- Job: the driven wheel of a warehouse vehicle; it carries a polyurethane tyre that is injected onto it.
- Datum: the shoulder of the gearbox shaft, 45 mm across; sizes run outward from it.
- Shaft: 35 mm seat up to 26.5 mm, then an M30 x 1.5 thread to 37.5 mm. The ring nut is 45 mm across and 7 mm thick.
- Key: 10 x 8 x 22 mm with round ends, its middle at 14.75 mm; it stands 3 mm out of the shaft.
- Tyre: 152 mm outside, 36 mm wide, starting at the shoulder's plane. It needs at least 6 mm of tread.
- The gearbox face lies 3 mm inboard of the shoulder.
- Load: 2.2 kN radial; 60 N m peak, 22 N m continuous.
- Staff must be able to draw a tight wheel off the shaft on site.
- Indoors, dusty, some drips. 40,000 a year.

A tyred wheel at 2.2 kN needs stiffness and a sound keyway more than low weight, so I sand cast it in grey iron and machine only the faces, bore, keyway and holes.

The key sets the stress. 60 N m at 17.5 mm radius is 3.4 kN on 12 × 3 mm of straight flank, or 95 MPa in compression at the peak, which grey iron bears.

The rim is 138 mm across, leaving 7 mm of tread. It stops 5 mm short of the tyre's outer face over most of its width, so the polyurethane also covers that edge. The seat tapers 1.2° for the mould. The tyre's injection tool has to shut on the rim's outer face, 35 mm from the shoulder. Sand casting scatters such a face by half a millimetre or more, and polyurethane flashes through a tenth, so the casting has 2 mm of stock there, turned off to 35 mm along with the hub's end.

The web is 22 mm thick, with a dish on the outside that gives a socket spanner room round the nut; a flat hook spanner would strike the rim and the tyre. The hub ends at 29.5 mm, past the start of the thread, so the nut clamps the wheel and not the shaft. Two M8 threads on an 80 mm circle take a puller.

CAD program (CadQuery, mm):

```python
"""Wheel."""

from math import radians, tan
import cadquery as cq


def slope(angle):
    return tan(radians(angle))


WHEEL_R = 76
WHEEL_W = 36
RIM_R = 55
DISH_R = 47
HUB_R = 27
HUB_W = 29.5
WEB_W = 22
TREAD, FLANK = 7, 5  # the iron rim reaches out under the tyre
AXLE_D = 35
AXLE_KEY = (10, 8, 22)
PULLER_R = 40
WEB_HOLE_R = 35
PITCH = {8: 1.25}
TAP_DRILL = {8: 6.8}

PULLER_HOLES = [(PULLER_R, 0), (-PULLER_R, 0)]
WEB_HOLES = [(0, WEB_HOLE_R), (0, -WEB_HOLE_R)]

stock, lip = 2, WHEEL_W - 1  # the tyre's injection tool shuts on the lip
seat_r = WHEEL_R - TREAD - (WHEEL_W - FLANK) * slope(1.2)
# the drafted walls run on through the machining stock
dish_top_r = DISH_R + 0.2 - 1.7 * stock / (lip + stock - WEB_W)
hub_top_r = HUB_R + stock / (HUB_W + stock - WEB_W)

wheel = (
    cq.Workplane("XZ")
    .polyline([
        (AXLE_D / 2, 0),
        (WHEEL_R - TREAD, 0),
        (seat_r, WHEEL_W - FLANK),
        (RIM_R + 0.2, WHEEL_W - FLANK),
        (RIM_R, lip),
        (dish_top_r, lip),
        (DISH_R - 1.5, WEB_W),
        (HUB_R + 1, WEB_W),
        (hub_top_r, HUB_W),
        (AXLE_D / 2, HUB_W),
    ])
    .close()
    .revolve(360, (0, 0, 0), (0, 1, 0))
)

# both corners of the web and the outer corner of the tyre seat
wheel = (
    wheel.edges("%CIRCLE")
    .filter(lambda e: abs(e.Center().z - WEB_W) < 0.01 or abs(e.radius() - seat_r) < 0.01)
    .fillet(3)
)

# puller bosses, 16 across at the tip
boss_root, boss_top = WEB_W - 1, HUB_W - 1
boss_h = boss_top - boss_root
boss = cq.Solid.makeCone(8 + boss_h * slope(5), 8, boss_h)
wheel = wheel.union(
    cq.Workplane("XY", origin=(0, 0, boss_root))
    .pushPoints([(PULLER_R + 1, 0), (-PULLER_R - 1, 0)])
    .eachpoint(lambda loc: boss.moved(loc), True)
)

# DIN 6885 keyway
key_reach = AXLE_D / 2 + 3.3
wheel = wheel.cut(
    cq.Workplane("XY")
    .center(key_reach / 2, 0)
    .rect(key_reach, AXLE_KEY[0])
    .extrude(WHEEL_W)
)

# blind M8 threads; the tap drill runs two pitches further
wheel = (
    wheel.copyWorkplane(cq.Workplane("XY", origin=(0, 0, boss_top)))
    .pushPoints(PULLER_HOLES)
    .hole(8, 12)
)
wheel = (
    wheel.copyWorkplane(cq.Workplane("XY", origin=(0, 0, boss_top)))
    .pushPoints(PULLER_HOLES)
    .hole(TAP_DRILL[8], 12 + 2 * PITCH[8])
)

wheel = (
    wheel.copyWorkplane(cq.Workplane("XY", origin=(0, 0, WEB_W)))
    .pushPoints(WEB_HOLES)
    .hole(5, 10)
)

result = wheel
```
